A toy's turret stands on a deck, with a hollow neck going through it. This piece, under the neck, stops the turret from being levered off. Heights are from the neck's foot (0, up positive).

- The foot is a ring of 14.5 mm outer radius. Two bosses for 2.6 mm screws stand 10 mm ahead of and behind the axis.
- A drive wheel of acetal lies above the piece, its underside at +0.4. Only its ring from 21 to 23.5 mm radius may be touched; sprung fingers move inside that. Allow 0.1 mm of play.
- The wheel turns with the neck, but slips under overload.
- Leads come down a 10 mm hole in the middle.
- Beyond 19 mm radius a tank leaves only 2.5 mm below 0.
- A hand on the barrel puts 130 N downward on the rim, behind the axis.
- 50,000 a year.

It is a stiff disc that reaches from the screws out to the wheel's solid ring. Its top is flat against the neck, and a land 0.3 mm high between 21 and 23.5 mm radius touches the wheel. That leaves 0.1 mm of play there and 0.4 mm under the fingers.

The middle is 3.9 mm thick. Beyond 18.8 mm radius the underside steps up to 2.3 mm below the foot, because of the tank. That thin part is the weak section: 130 N × 3.5 mm over some 20 mm of rim gives about 25 MPa. Acetal stands that. Dry, it would squeak and wear against a wheel of the same plastic when the wheel slips, so the land is greased at assembly.

The screw heads sink 1.1 mm into the underside and leave 2.8 mm of plastic above them. The hole for the leads is 11 mm, slightly wider than the neck's, so that no edge stands in their way.

The piece is moulded flat and gated on its rim.

CAD program (build123d, mm):

```python
"""Neck retainer. Its raised rim bears on the yaw wheel, clear of the fingers."""

import math
from build123d import *

PIN_DRAFT = 0.6
CLEAR_D = 2.9
WELL_D = 5.4
NECK_FOOT = 99.5
SPIGOT_R = 15
NECK_SCREW_R = 10
RETAINER_T = 3.9
RETAINER_SEAT = 2.8
LAND_R = (21, 23.5)
LAND_PLAY = 0.1
YAW_WHEEL_Z = (99.9, 103.5)


def tan(degrees):
    return math.tan(math.radians(degrees))


def post(d, z0, z1, at=(0, 0), draft=PIN_DRAFT):
    """A round of diameter d at z0 that narrows toward z1."""
    plane, height = Plane((*at, z0), x_dir=(1, 0, 0), z_dir=(0, 0, z1 - z0)), abs(z1 - z0)
    return Solid.make_cone(d / 2, d / 2 - height * tan(draft), height, plane) if draft else Solid.make_cylinder(d / 2, height, plane)


def rod(d, z0, z1, at=(0, 0)):
    return post(d, z0, z1, at, 0)


def turned(profile):
    """A profile (r, z) revolved about z."""
    return Solid.revolve(Face(Wire.make_polygon([(r, 0, z) for r, z in profile])), 360, Axis.Z)


def neck_screws():
    return [(0, way * NECK_SCREW_R) for way in (1, -1)]


(inner, outer), land = LAND_R, YAW_WHEEL_Z[0] - LAND_PLAY - NECK_FOOT
with BuildPart() as retainer:
    add(turned([(5.5, 0), (inner, 0), (inner, land), (outer, land), (outer - 0.05, -2.3), (SPIGOT_R + 3.8, -2.3), (SPIGOT_R + 1.5, -RETAINER_T), (5.6, -RETAINER_T)]))
    add([rod(d, -RETAINER_T, z, at) for at in neck_screws() for d, z in ((CLEAR_D, 0), (WELL_D, -RETAINER_SEAT))], mode=Mode.SUBTRACT)

result = retainer.part
```
